Four plain cover plates close the face of a rack socket strip over its mains wiring, so 40,000 are needed a year. In mm, z is from the strip's underside and y from its centre.

- The plate slides lengthwise into a metal channel and finishes flush at z 44. The mouth is 40 wide. Ledges lie at z 40.6 to 42, tips at y ±17.25. Rails below have their top at z 36.1 and a lip from y 17.25 to 18.55, up to z 38.3. Side walls are at y ±20.6.
- Each plate has 44 of length and must not jam after warming by 40 K.
- The plate before it puts a lip under its edge: 4 long, z 40.6 to 41.8, y ±14.6. The plate after it has the same room free. No seam may show the wiring.
- It bears 100 N from a thumb, a pull or a side load, without letting the channel's walls spread off it.
- Flame-retardant, indoor use to 45 °C.

No live part touches this plate, so low-cost PP V0 will do. It is injection moulded with two side slides, which form the hooked runners.

The plate is 43.6 mm long. PP grows about 43.6 × 0.00015 × 40 = 0.26 mm, inside the 0.4 mm left free.

The 2 mm face rests on the ledges. A runner 1.7 mm thick passes under each ledge with 0.3 mm of play, so the plate can't be pulled out. The toe hanging from it hooks 1.9 mm behind the rail's lip. Under a side load the walls can part by only 0.5 mm before the plate ties them.

Eight cross ribs, 1.2 mm thick and 3.4 mm deep, carry the thumb's push and tie the skirts together. A thumb covers about three of them, so the 100 N push needs a test on moulded plates.

A 4 mm lip runs under the next plate. The first rib stands 4.5 mm in from the other end, to leave room for the lip arriving there.

The model, in CadQuery:

```python
"""Blank."""

from math import radians, tan
import cadquery as cq

SIZE = 44                                   # width and height, within 1U of IEC 60297
BLANK = 44
DRAFT = 0.5
LEAN = tan(radians(DRAFT))
SKIN, RIB_T = 2, 1.2
DECK = SIZE - SKIN                          # underside of the face plates
WALL = 1.4
RIM_Y = 20
PLAY_Y, PLAY_Z, LEAD_IN = 0.25, 0.3, 0.5
FACE_Y = RIM_Y - PLAY_Y
SKIRT_IN, SKIRT_OUT = 15.5, 17
FOOT_Y, FOOT_TOP, FOOT_BOTTOM = 20.3, DECK - WALL - PLAY_Z, 38.6
TOE_IN, TOE_Z = 18.8, 36.4
SEAM = 0.2
BLANK_GAP = 0.4
LAP, LAP_Y, LAP_TOP = 4, 14.6, DECK - 0.2   # a lip under the next plate keeps each seam shut


def mirrored(half):
    """A closed outline from its +y half."""
    return half + [(-y, z) for y, z in reversed(half)]


def skirt_y(z):
    """The drafted inside of a module's skirt."""
    return SKIRT_IN + (DECK - z) * LEAN


length = BLANK - BLANK_GAP
ribs = 8

rib_pitch = (length - LAP - 0.5 - RIB_T) / (ribs - 1)

# runner, with a lead-in at each end
runners = (
    cq.Workplane("YZ", origin=(-length / 2, 0, 0))
    .polyline([(SKIRT_OUT - 1, FOOT_TOP), (SKIRT_OUT - 1, FOOT_BOTTOM), (TOE_IN, FOOT_BOTTOM), (TOE_IN, TOE_Z),
               (FOOT_Y, TOE_Z), (FOOT_Y, FOOT_TOP)])
    .close()
    .extrude(length)
    .faces("|X").edges().chamfer(LEAD_IN)
    .mirror("XZ", union=True)
)

section = (
    cq.Workplane("YZ", origin=(-length / 2, 0, 0))
    .polyline(mirrored([(SKIRT_IN, DECK), (skirt_y(FOOT_BOTTOM), FOOT_BOTTOM), (SKIRT_OUT, FOOT_BOTTOM),
                        (SKIRT_OUT, DECK), (FACE_Y, DECK), (FACE_Y, SIZE)]))
    .close()
    .extrude(length)
    .edges("|X")
    .edges(cq.selectors.BoxSelector((-1, -SKIRT_IN - 0.01, DECK - 0.1), (1, SKIRT_IN + 0.01, DECK + 0.1)))
    .fillet(0.8)
    .faces(">Z").edges("|Y").chamfer(SEAM)
)

# cross ribs carry a thumb's push and tie the skirts
cross_ribs = (
    cq.Workplane("XY", origin=(0, 0, DECK))
    .pushPoints([((length - RIB_T) / 2 - i * rib_pitch, 0) for i in range(ribs)])
    .rect(RIB_T, 2 * SKIRT_IN + 1)
    .extrude(FOOT_BOTTOM - DECK, taper=DRAFT)
)

# lip on the last rib
lap = (
    cq.Workplane("XY")
    .box(LAP + RIB_T / 2, 2 * LAP_Y, RIB_T, centered=(False, True, False))
    .edges(">X and >Z").chamfer(LEAD_IN)
    .translate(((length - RIB_T) / 2, 0, LAP_TOP - RIB_T))
)

result = section.union(runners).union(cross_ribs).union(lap)
```
